Three of these carry an upright air tank, 120 degrees apart. All positions are from the tank's axis and the floor.

Top: the leg is welded to the tank's domed underside, a sphere of 400 mm radius whose lowest point is 134 mm up. The sphere ends 181 mm from the axis; stay inside that.

Bottom: it is welded to a 4 mm foot plate lying on the floor, 52 mm wide, from 177 to 238 mm out. Two rounded ears, from 184 to 210 mm out, widen the plate to 76 mm there and give room for welds at the leg's sides. An M10 anchor passes through the plate at 224 mm and needs room for a 20 mm washer.

Load: 860 N each when the tank is full of test water, possibly all on the plate's outer edge. Keep 60 mm round the axis free for a drain valve. 9,000 a year, in a damp workshop.

At 9,000 a year a progressive die pays, so the leg is a channel stamped from 3 mm S235, with one 3 mm bend radius throughout.

It leans 19 degrees, which points its axis at the centre of the sphere. The top can then be cut square and still meets the dome within about 1 mm, close enough to weld. It lands between about 106 and 154 mm from the axis.

The web is 50 mm wide and faces outward. It meets the plate 209 mm out, so the washer clears it by 5 mm. The flanges taper from 28 mm deep at the foot to 50 mm at the dome, as the lever of the load grows. With the load on the plate's edge, the lower end is worst: 860 N x 40 mm over 1,160 mm³ is 30 MPa. Between the bends the web runs on down to the plate, so it can be welded there too.

The part in CadQuery (millimetres):

```python
"""Leg. Points along +x from the vessel's axis, with the floor at z = 0."""

from math import cos, radians, sin, sqrt, tan
import cadquery as cq

CLEARANCE = 134  # floor to the lower crown
CROWN_R = 400
SHEET = 3
BEND_R = 3
LEG_WIDTH = 50
LEG_LEAN = 19  # its axis points at the centre of the crown
LEG_DEPTH = (28, 50)  # of the flanges, at the foot and at the head
CORNER_R = 2
LEG_REACH = (CLEARANCE + CROWN_R) * tan(radians(LEG_LEAN)) + LEG_WIDTH / 2 / cos(radians(LEG_LEAN))  # the web's outer face, at the floor
FOOT_T = 4


def crown_drop(r):
    """How far the crown has fallen at r from the axis."""
    return CROWN_R - sqrt(CROWN_R**2 - r**2)


def on_leg(up, depth):
    """(x, z) of a point so far up the leg's web and so far in from its outer face."""
    lean = radians(LEG_LEAN)
    return LEG_REACH - up * sin(lean) - depth * cos(lean), up * cos(lean) - depth * sin(lean)


def leg_side():
    """As (up, depth): where the web stands on the foot, then the corners of a flange from the bend's lower end round to the top edge."""
    lean = radians(LEG_LEAN)
    top = (CLEARANCE + CROWN_R) * cos(lean) + LEG_REACH * sin(lean) - CROWN_R + crown_drop(LEG_WIDTH / 2 - SHEET)
    sole = [(FOOT_T / cos(lean) + depth * tan(lean), depth) for depth in (SHEET, BEND_R + SHEET, LEG_DEPTH[0])]
    return [*sole, (top, LEG_DEPTH[1])]


def corner_edge(corner):
    """Selects the flange's edge across the leg at a corner given as (up, depth)."""
    x, z = on_leg(*corner)
    return cq.selectors.NearestToPointSelector((x, 0, z))


web = cq.Plane(
    origin=(LEG_REACH, 0, 0),
    xDir=(0, 1, 0),
    normal=(-sin(radians(LEG_LEAN)), 0, cos(radians(LEG_LEAN))),
)
toe, knee, heel, tip = leg_side()
flat = LEG_WIDTH - 2 * (BEND_R + SHEET)  # of the web, between the bends
tube_depth = 2 * LEG_DEPTH[1] + LEG_WIDTH
tube_flat = tube_depth - 2 * (BEND_R + SHEET)

bore = (
    cq.Workplane(web)
    .center(0, tube_depth / 2)
    .rect(flat, tube_flat)
    .offset2D(BEND_R)
    .extrude(tip[0])
)
tube = (
    cq.Workplane(web)
    .center(0, tube_depth / 2)
    .rect(flat, tube_flat)
    .offset2D(BEND_R + SHEET)
    .extrude(tip[0])
    .cut(bore)
)

flange = (
    cq.Workplane("XZ")
    .polyline([on_leg(*corner) for corner in ((tip[0], -1), tip, heel, knee, (knee[0], -1))])
    .close()
    .extrude(LEG_WIDTH, both=True)
    .edges(corner_edge(heel) + corner_edge(tip))
    .fillet(CORNER_R)
)

# between the bends the web runs on down to the foot
web_foot = (
    cq.Workplane(web)
    .workplane(offset=toe[0])
    .box(flat, SHEET, knee[0] - toe[0], centered=(True, False, False))
)

result = tube.intersect(flange).union(web_foot)
```
